- One hand under the tail carries a 13 kg mower by this part: 130 N, or 260 N with a jerk. Once off the ground the mower hangs nose-down, so the pull turns from upward to rearward.
- Datum: midway between two upright guide bores, level with their lower faces; x forward, z up.
- Guides: at y ±62 mm, 41.5 mm long, bore 9.6 mm at the top and 10.3 mm at the foot. Their lower faces may take the load.
- Before the weight comes on, the part must rise and lift the loose outer shell by 6 mm, which trips a sensor. The shell offers three ribs at y 0 and ±47.5, with level feet at z −6, from x −7.7 rearward. At rest, leave 1.5 mm under them.
- Room: the body's wall is 15 mm ahead of the bores at their tops, and leans away to 17 mm at z −20. The shell's tail is 29 mm behind, and 23 in a bump.
- Outdoors, wet and muddy. 20,000 a year.

The handle has to slide first and carry second. Two 9 mm stems run up the guides, and the grip's top rests 7.5 mm below their lower faces. Lifting takes up 1.5 mm, raises the ribs 6 mm, and then the grip bears on the guides. In a level lift the screws in the stems' tops carry nothing; they keep the handle from dropping out.

I mould it in PC-ABS. The grip is a channel open downward, 12 mm wide and 24 mm high, with a 3 mm top, walls of about 2.7 mm and five cross ribs. With 260 N upward at mid-span, 260 × 124 / 4 = 8,060 N·mm gives about 13 MPa.

The grip lies behind the stems on two short arms. That puts it under the ribs and leaves a finger gap 106 mm wide and about 22 mm deep in front of it. When the mower hangs nose-down, the pull bends the stems. With a jerk each takes half of 260 N, and 130 N × 20 mm gives about 30 MPa at its guide, which needs a test. The same pull bends the grip across its 12 mm: 8,060 N·mm gives about 18 MPa there, and the open channel also twists, so the test must pull rearward on the grip's middle.

The model, in build123d:

```python
"""Handle. The brief's datum lies at (-127, 0, 118.5) in this model."""

import math
from build123d import *

STOUT = 3  # the grip's top; its walls are 0.3 thinner
DRAFT = 1
BIG_PILOT = 3.1
BIG_DEPTH = 14


def both(*spots):
    """The spots on the left, then their twins on the right."""
    return [*spots, *((x, -y, *rest) for x, y, *rest in spots if y)]


def slope(angle):
    return math.tan(math.radians(angle))


def pins(d, root, tip, spots=((0, 0),), draft=DRAFT):
    """Upright bosses or core pins, d across at height tip, that widen toward height root."""
    wide = d / 2 + abs(tip - root) * slope(draft)
    way = (0, 0, 1 if tip > root else -1)
    if not draft:
        return [Solid.make_cylinder(d / 2, abs(tip - root), Plane((x, y, root), z_dir=way)) for x, y, *_ in spots]
    return [Solid.make_cone(wide, d / 2, abs(tip - root), Plane((x, y, root), z_dir=way)) for x, y, *_ in spots]


def rounded(corners, grow=0.0):
    """An outline through corners (x, y, radius), anticlockwise, moved outward by grow."""
    edges, ends = [], []
    for before, (x, y, radius), after in zip([corners[-1], *corners], corners, [*corners[1:], corners[0]]):
        here = Vector(x, y)
        a, b = (here - Vector(*before[:2])).normalized(), (Vector(*after[:2]) - here).normalized()
        out_a, out_b = Vector(a.Y, -a.X), Vector(b.Y, -b.X)
        mitre = (out_a + out_b) / (1 + a.dot(b))
        if not radius:
            ends.append([here + mitre * grow] * 2)
            continue
        turn = math.copysign(1, a.cross(b).Z)
        r = max(radius + turn * grow, 0.4)
        centre = here + mitre * (grow - turn * r)
        arc = [centre + way * turn * r for way in (out_a, mitre.normalized(), out_b)]
        edges.append(Edge.make_three_point_arc(*arc))
        ends.append(arc[::2])
    edges += [Edge.make_line(p[1], q[0]) for p, q in zip(ends, ends[1:] + ends[:1]) if (p[1] - q[0]).length > 1e-6]
    return Wire(edges)


def oblong(x0, x1, y0, y1, radius=0.0):
    return [(x1, y0, radius), (x1, y1, radius), (x0, y1, radius), (x0, y0, radius)]


def whole(half):
    """The corners of a symmetric outline, from those of its left half, front to rear."""
    return [*half, *((x, -y, r) for x, y, r in reversed(half) if y)]


def drafted(corners, root, tip, grow=0.0, draft=DRAFT):
    """The outline at height root, narrowing toward height tip."""
    return Solid.make_loft([Pos(Z=root) * rounded(corners, grow), Pos(Z=tip) * rounded(corners, grow - abs(tip - root) * slope(draft))], ruled=True)


def rib(a, b, thick, root, tip):
    """An upright rib from a to b, so thick at height tip."""
    along = Vector(*b) - Vector(*a)
    extra = abs(tip - root) * slope(0.6)
    place = Location((*a, 0), math.degrees(math.atan2(along.Y, along.X)))
    return place * drafted(oblong(0, along.length, -thick / 2, thick / 2), root, tip, extra, 0.6)


def cut(*shapes):
    add(list(shapes), mode=Mode.SUBTRACT)


RIM = 160
HANDLE_X, HANDLE_Y, HANDLE_Z = -144, 71, (87, 111)
HANDLE_STEMS = both((-127, 62))
HANDLE_STEM = 9

(low, top), (x, y) = HANDLE_Z, HANDLE_STEMS[0]
arm = 2 * y - HANDLE_Y
outline = whole([(HANDLE_X + 12, arm, 3), (x + 13, arm, 4), (x + 13, HANDLE_Y, 4), (HANDLE_X, HANDLE_Y, 4)])
with BuildPart() as handle:
    add(drafted(outline, low, top))
    cut(drafted(outline, low - 1, top - STOUT, -STOUT + 0.3))
    add([rib((HANDLE_X + 1.5, k * 19), (HANDLE_X + 10.5, k * 19), 1.8, top - 1, low + 1) for k in range(-2, 3)])
    add(pins(HANDLE_STEM, top - 1, RIM, HANDLE_STEMS, 0.5))
    cut(*pins(4.2, top - STOUT - 1, RIM - BIG_DEPTH - 2.5, HANDLE_STEMS, 0.5), *pins(BIG_PILOT, RIM + 1, RIM - BIG_DEPTH, HANDLE_STEMS, 0.5))

result = handle.part
```
